Each wheel of a small robot base sits on the shaft of its own gearmotor, and this part hangs that gearmotor under a flat deck. The datum is the middle of the gearbox's front face.

- Gearbox: 36.8 mm across, with six M3 threads 3.5 mm deep on a 31 mm circle, the first level with the middle. Its boss, 12 mm across and 6.5 mm long, lies 7 mm below the middle.
- Deck: underside 27 mm above the datum. M3 bolts at 15 mm either side, 7.5 and 31.5 mm behind the face.
- A turning collar, 16 mm across and in line with the boss, starts 7.5 mm in front of the face. Screw heads must clear it.
- The floor is 37 mm below the datum; keep 15 mm clear.
- The wheel pushes up with 41 N, or 82 N when the base rocks, up to 46 mm in front of the face. Stall torque is 0.59 N m. The wheel's rollers lie at 45 degrees, so at stall the floor, 30 mm below the shaft, also pushes it 20 N along the shaft, either way.
- 8,000 a year, for dry rooms.

An L does the job: a leg on the gearbox's face and a foot running back above the motor, flat under the deck. At 8,000 a year it is worth a progressive die, in mild steel S235, painted black.

The whole moment passes the leg's two upper screw holes, where 33.4 mm of width is left. The upward load is 45 mm from the leg's middle, and the push along the shaft acts 50.4 mm below the holes, so that section sees up to (82 x 45 + 20 x 50.4) / 22.3 = 211 MPa, a tenth below the 235 MPa yield. In 1.5 mm sheet it would be about 375 MPa.

The 2 mm also suits the screws: an M3 x 5 enters the gearbox by 3 mm of its 3.5, and a 2.4 mm head stands 4.4 mm from the face, 3.1 mm short of the collar.

The leg ends in a 20 mm radius round the gearbox, which leaves 17 mm above the floor. A slot 12.5 mm wide clears the boss by 0.25 mm a side and runs upward from it. All six face holes are pierced.

The model, in CadQuery:

```python
"""Bracket. The gearbox seats on z = 0 and is centred on the origin; the foot lies at +y."""

import cadquery as cq

M3_CLEAR = 3.4
BOLT_PITCH = 30
BOLT_Y = (36, 60)
BRACKET_W, BRACKET_T, BRACKET_BEND_R = 40, 2, 2
BRACKET_DROP = 27  # deck to the gearbox's middle
FOOT_L, FOOT_R = 42, 3
BOSS_SLOT_W, BOSS_SLOT_L, LEG_HOLE = 12.5, 12, 3.3  # the slot runs up from the output shaft
FACE_Y = 67.5  # the gearbox's face; like BOLT_Y, measured from the deck's middle line
OFFSET = 7
FACE_PCD = 31
FACE_HOLES = 6
SIGNS = (-1, 1)

inside = BRACKET_DROP - BRACKET_T
bracket = (
    cq.Workplane("YZ")
    .polyline([
        (0, 0),
        (inside, 0),
        (inside, BRACKET_T - FOOT_L),
        (BRACKET_DROP, BRACKET_T - FOOT_L),
        (BRACKET_DROP, BRACKET_T),
        (0, BRACKET_T),
    ])
    .close()
    .extrude(BRACKET_W / 2, both=True)
    .edges(cq.selectors.NearestToPointSelector((0, inside, 0)))
    .fillet(BRACKET_BEND_R)
    .edges(cq.selectors.NearestToPointSelector((0, BRACKET_DROP, BRACKET_T)))
    .fillet(BRACKET_BEND_R + BRACKET_T)
    .union(cq.Workplane("XY").circle(BRACKET_W / 2).extrude(BRACKET_T))
    .edges("|Y")
    .edges("<Z")
    .fillet(FOOT_R)
)

slot = (
    cq.Workplane("XY")
    .center(0, BOSS_SLOT_L / 2 - OFFSET)
    .slot2D(BOSS_SLOT_L + BOSS_SLOT_W, BOSS_SLOT_W, 90)
    .extrude(BRACKET_T)
)
face_holes = (
    cq.Workplane("XY")
    .polarArray(FACE_PCD / 2, 0, 360, FACE_HOLES)
    .circle(LEG_HOLE / 2)
    .extrude(BRACKET_T)
)
bolt_holes = (
    cq.Workplane("XZ")
    .workplane(offset=-BRACKET_DROP)
    .pushPoints([(s * BOLT_PITCH / 2, y - FACE_Y) for s in SIGNS for y in BOLT_Y])
    .circle(M3_CLEAR / 2)
    .extrude(BRACKET_T)
)

result = bracket.cut(slot).cut(face_holes).cut(bolt_holes)
```
